A washing drone's frame has a lengthwise member on its left side. It joins the front and rear corner blocks and carries half the water tank.

Datum: mid-length, underside; y rearward, z up.
- Corner blocks below: M6 threads at y = ±222 and ±252, screwed from above. A 46 × 13 × 4 mm aluminium bar lies under each pair of heads.
- Outer face, M5 (y, z): (-210, 16), (-210, 40), (-150, 40), (70, 40), (100, 40), (116, 16), (116, 40).
- Inner face, 20 mm from the outer, M3: y = -162 and 191, z = 12 and 46.
- Top, at z = 55, M3: y = -68, -12, 210, 237. Underside, M3: y = -95, 20.
- Two 8 mm looms, a 5 mm cable and two 3 mm cables run its full length, protected.
- Nothing beyond y = ±270, where the cables turn in.
- Upright bending: 310 N m at mid-length, 220 N m at y = ±222.
- Outdoors, wet. 100 a year.

Screws on all four sides and cables along the whole length call for a closed tube: 20 × 55 mm 6063-T6 box with 3 mm walls, sawn to 522 mm and drilled in a jig. The 14 × 49 mm inside takes the cables.

The full section modulus is 5.1 cm³. At the weakest holes, near mid-length and at the inner corner screws, bending gives about 64 MPa, well under half the alloy's yield.

A 3 mm wall holds six turns of an M3 thread, so those holes are tapped directly. It would hold fewer than four turns of M5, so the outer face has 7 mm holes for rivet nuts.

The M6 screws clamp only the floor, since pulling on the top wall would squash the tube. Their heads go in through 13 mm holes in the top and bear on the bars, which slide in from the tube's ends and spread the pull to its side walls. Two shallow grooves run along the outer face. The part is anodised black.

CAD program (build123d, mm):

```python
"""Left rail, drawn where it stands in the drone: its middle at x = 190, its underside at z = 594, its outer face toward +x."""

from collections import namedtuple
from build123d import *

FRAME_Z, BOX_W, BOX_H, BOX_WALL = 594, 20, 55, 3
FRAME_TOP = FRAME_Z + BOX_H
RAIL_X = 190
RAIL_HALF = 261
RAIL_LINES, LINE_W, LINE_DEPTH = (FRAME_Z + 7, FRAME_TOP - 7), 2, 0.4  # two shallow grooves along each rail
BOLT_PITCH = 30
RAIL_BOLTS = (252, 252 - BOLT_PITCH)
HOSE_CLIP_Y = (-95, 20)
RIVET_D = 7
LOW_ROW, HIGH_ROW = 610, 634  # the screws' heights in a box tube; the looms run between and above them
FRONT_CLIP_SCREWS, REAR_CLIP_SCREWS = (((y, LOW_ROW), (y, HIGH_ROW), (third, HIGH_ROW)) for y, third in ((-210, -150), (116, 100)))
SADDLE_Y, CELL_Y, GUIDE_Y, GUIDE_SCREWS = 70, -40, (-162, 191), (606, 640)
CELL_SCREWS = (CELL_Y - 28, CELL_Y + 28)
PORT_PITCH = 1
VALVE_THREAD = 14
DRAIN_THREAD = 20
COARSE = {VALVE_THREAD: 2, DRAIN_THREAD: 2.5}
POST_SCREWS = (210, 237)
Metric = namedtuple("Metric", "pitch clear head button dome key nut")
M = {3: Metric(0.5, 3.4, 5.5, 5.7, 1.65, 2.5, 5.5), 4: Metric(0.7, 4.5, 7, 7.6, 2.2, 3, 7), 5: Metric(0.8, 5.5, 8.5, 9.5, 2.75, 4, 8), 6: Metric(1, 6.6, 10, 10.5, 3.3, 5, 10)}
X, Y, Z = Vector(1, 0, 0), Vector(0, 1, 0), Vector(0, 0, 1)
CUT = Mode.SUBTRACT
SIDES = (1, -1)
Bore = namedtuple("Bore", "d at way depth kind mouth", defaults=["drill", 0])  # kind: drill, flat, ream or tap; mouth: the diameter of its countersink


def pitch_of(d):
    return M[d].pitch if d in M else COARSE.get(d, PORT_PITCH)


def block(x0, x1, y0, y1, z0, z1, mode=Mode.ADD):
    with Locations(((x0 + x1) / 2, (y0 + y1) / 2, (z0 + z1) / 2)):
        Box(abs(x1 - x0), abs(y1 - y0), abs(z1 - z0), mode=mode)


def drilled(holes):
    """Threads stand at their major diameter, with three pitches of tap drill under them; a reamed hole is drilled a millimetre deeper."""
    holes = list(holes)
    pilots = [hole._replace(d=hole.d - pitch_of(hole.d), depth=hole.depth + 3 * pitch_of(hole.d)) for hole in holes if hole.kind == "tap"]
    pilots += [hole._replace(d=hole.d - 0.2, depth=hole.depth + 1) for hole in holes if hole.kind == "ream"]
    for tools in filter(None, (holes, pilots)):
        add([Solid.make_cylinder(hole.d / 2, hole.depth, Plane(hole.at, z_dir=hole.way)) for hole in tools], mode=CUT)
    for hole in holes:
        if hole.mouth:
            add(Solid.make_cone(hole.mouth / 2, hole.d / 2 - 0.1, (hole.mouth - hole.d) / 2 + 0.1, Plane(hole.at, z_dir=hole.way)), mode=CUT)


def box_section():
    with BuildSketch() as section:
        Rectangle(BOX_W, BOX_H)
        Rectangle(BOX_W - 2 * BOX_WALL, BOX_H - 2 * BOX_WALL, mode=CUT)
    return section.sketch


KEY_WAY = 13


def bolted_down(x, y):
    """A screw hole in a box tube's floor, and the way in for its head and key."""
    return [Bore(KEY_WAY, (x, y, FRAME_TOP), -Z, BOX_WALL + 5), Bore(M[6].clear, (x, y, FRAME_Z), Z, BOX_WALL + 1)]


RAIL_SCREWS = (*FRONT_CLIP_SCREWS, *REAR_CLIP_SCREWS, (SADDLE_Y, HIGH_ROW))


def rail_holes(side):
    outer, inner, wall = side * (RAIL_X + BOX_W / 2), side * (RAIL_X - BOX_W / 2), BOX_WALL + 2
    return [*(hole for y in RAIL_BOLTS for end in SIDES for hole in bolted_down(side * RAIL_X, end * y)),
            *(Bore(RIVET_D, (outer, y, z), -side * X, wall) for y, z in RAIL_SCREWS),
            *(Bore(3, (inner, y, z), side * X, wall, "tap") for y in GUIDE_Y for z in GUIDE_SCREWS),
            *(Bore(3, (side * RAIL_X, y, FRAME_TOP), -Z, wall, "tap") for y in (*CELL_SCREWS, *POST_SCREWS)),
            *(Bore(3, (side * RAIL_X, y, FRAME_Z), Z, wall, "tap") for y in HOSE_CLIP_Y)]


RAIL_OUT = RAIL_X + BOX_W / 2
side = 1

with BuildPart() as rail:
    extrude(Plane((side * RAIL_X, 0, FRAME_Z + BOX_H / 2), x_dir=X, z_dir=Y) * box_section(), RAIL_HALF, both=True)
    for z in RAIL_LINES:
        block(side * (RAIL_OUT - LINE_DEPTH), side * RAIL_OUT, -RAIL_HALF, RAIL_HALF, z - LINE_W / 2, z + LINE_W / 2, CUT)
    drilled(rail_holes(side))

result = rail.part
```
